Staff lift dripping water tanks over the electronics bay at the front of our floor robot. We need a cover that keeps the drips out; 1,500 a year.

Datum: the robot's middle plane is x = 0, y runs rearward, and z = 0 is the top of the bulkhead's lip. The lip is flat, 370 mm wide, and runs from y = -94 to -122. Four rubber lid buffers, 15 mm across, stand at x = ±50 and ±165, y = -108, on M4 studs that screw into the lip.

The shells round the bay have these inner faces: the front an arc of R907 about (0, 680), each flank an arc of R1737 about (∓1515, 70), with corners of R96.5 between them. Behind y = -92 the tanks need their way free.

A hand may lean on the front edge with 50 N. The air is damp.

The cover bears on a lip only 28 mm deep and hangs about 103 mm forward of it, so stiffness settles the sheet. A hand presses on one spot, and a width of about twice the overhang carries it: 206 mm of the sheet's 420. With 50 N at the middle of the front edge, 2 mm aluminium then bends by about 1.9 mm, at 38 MPa. At 1 mm thick it would sag eight times as far.

I choose 5052, laser-cut flat and anodised: it stands damp without paint, and a flat blank needs no tool. The outline follows the shells 2 mm inside their faces, which lets the cover drop in from above but leaves a 2 mm gap for a seal to close. The rear edge is straight at y = -92, flush with the bulkhead, clear of the tanks.

Four 4.5 mm holes let the buffers' studs through. The buffers then clamp the cover to the lip, so it needs no screws of its own.

The flat sheet alone wouldn't keep the drips out: water that lands on it would run off its edge into the 2 mm gap, down to the electronics. So a self-adhesive strip of closed-cell EPDM foam, 8 mm wide and 3 mm high, goes round its top after anodising: flush with the rear edge, and 3 mm past the other edges, so that the shells squeeze it by 1 mm. Sealant closes the strip's joints and, under the buffers, their holes. The drips then stay on the cover, which holds about 0.13 l when level, until staff wipe them up. The laser leaves the edges sharp, and hands meet them: they are broken by 0.3 mm on both faces before anodising.

The part in OpenSCAD (millimetres):

```openscad
// Bay cover. Keeps drips off the electronics while the tanks are lifted over them.
//
// Here z is measured from the floor: the top of the bulkhead's lip, z = 0 in the brief, lies at FRAME_Z.
// The foam strip that seals it to the shells is stuck on after anodising, and isn't drawn.

$fn = 96;

SIDES = [1, -1];  // left, right
HALF_WIDTH = 248;  // the plan at the belt line
NOSE = 282;
WIDEST_Y = 70;
FRONT_BOW = 920;
SIDE_BOW = 1750;
FRONT_CORNER = 120;  // the front corners tighten on the way up
CORNER_TAPER = 0.025;
FRONT_LEAN = 0.095;  // mm inward for each mm above the belt line
SIDE_LEAN = 0.03;
BELT_Z = 152;
WALL = 3;
BAND_IN = 10;
SHEET = 2;
EDGE_BREAK = 0.3;  // on both faces: hands meet the cut edges
FRONT_WALL_Y = -92;
FRAME_Z = 592;

BUFFERS = [for (x = [50, 165], s = SIDES) [s * x, FRONT_WALL_Y - 16]];
CLEAR_4 = 4.5;  // clearance hole for M4
eps = 0.01;

function arc(centre, r, start, end, steps = 48) =
    [for (i = [0 : steps])
        let (a = start + (end - start) * i / steps)
        centre + r * [cos(a), sin(a)]];

// The left half of the plan at height z: three tangent arcs, from the nose to the front wall.
function half_plan(z, inset) =
    let (
        rise = max(z - BELT_Z, 0),
        tighter = min(inset, 12) + max(inset - 12, 0) / 2,
        side_r = SIDE_BOW - inset,
        side = [HALF_WIDTH - SIDE_LEAN * rise - SIDE_BOW, WIDEST_Y],
        front_r = FRONT_BOW - inset,
        front = [0, FRONT_BOW - (NOSE - FRONT_LEAN * rise)],
        r = FRONT_CORNER - CORNER_TAPER * rise - tighter,
        // the corner's centre lies a from the front's centre and b from the side's
        a = front_r - r,
        b = side_r - r,
        apart = norm(side - front),
        u = (side - front) / apart,
        along = (a * a - b * b + apart * apart) / (2 * apart),
        knee = front + along * u + sqrt(a * a - along * along) * [-u[1], u[0]],
        from_front = knee - front,
        from_side = knee - side,
        a0 = atan2(from_front[1], from_front[0]),
        b0 = atan2(from_side[1], from_side[0])
    )
    concat(
        arc(front, front_r, -90, a0),
        arc(knee, r, a0, b0),
        arc(side, side_r, b0, asin((FRONT_WALL_Y - WIDEST_Y) / side_r))
    );

module outline() {
    half = half_plan(FRAME_Z, BAND_IN + WALL + 2);
    hull() {
        polygon(half);
        mirror([1, 0]) polygon(half);
    }
}

module sheet() {
    hull() {
        linear_extrude(SHEET) offset(delta = -EDGE_BREAK) outline();
        translate([0, 0, EDGE_BREAK]) linear_extrude(SHEET - 2 * EDGE_BREAK) outline();
    }
}

// A through hole with both of its edges broken.
module buffer_hole() {
    r = CLEAR_4 / 2;
    wide = r + EDGE_BREAK + eps;
    rotate_extrude()
        polygon([
            [0, -eps], [wide, -eps], [r, EDGE_BREAK],
            [r, SHEET - EDGE_BREAK], [wide, SHEET + eps], [0, SHEET + eps]
        ]);
}

module cover() {
    difference() {
        sheet();
        for (p = BUFFERS) translate(p) buffer_hole();
    }
}

translate([0, 0, FRAME_Z]) cover();
```
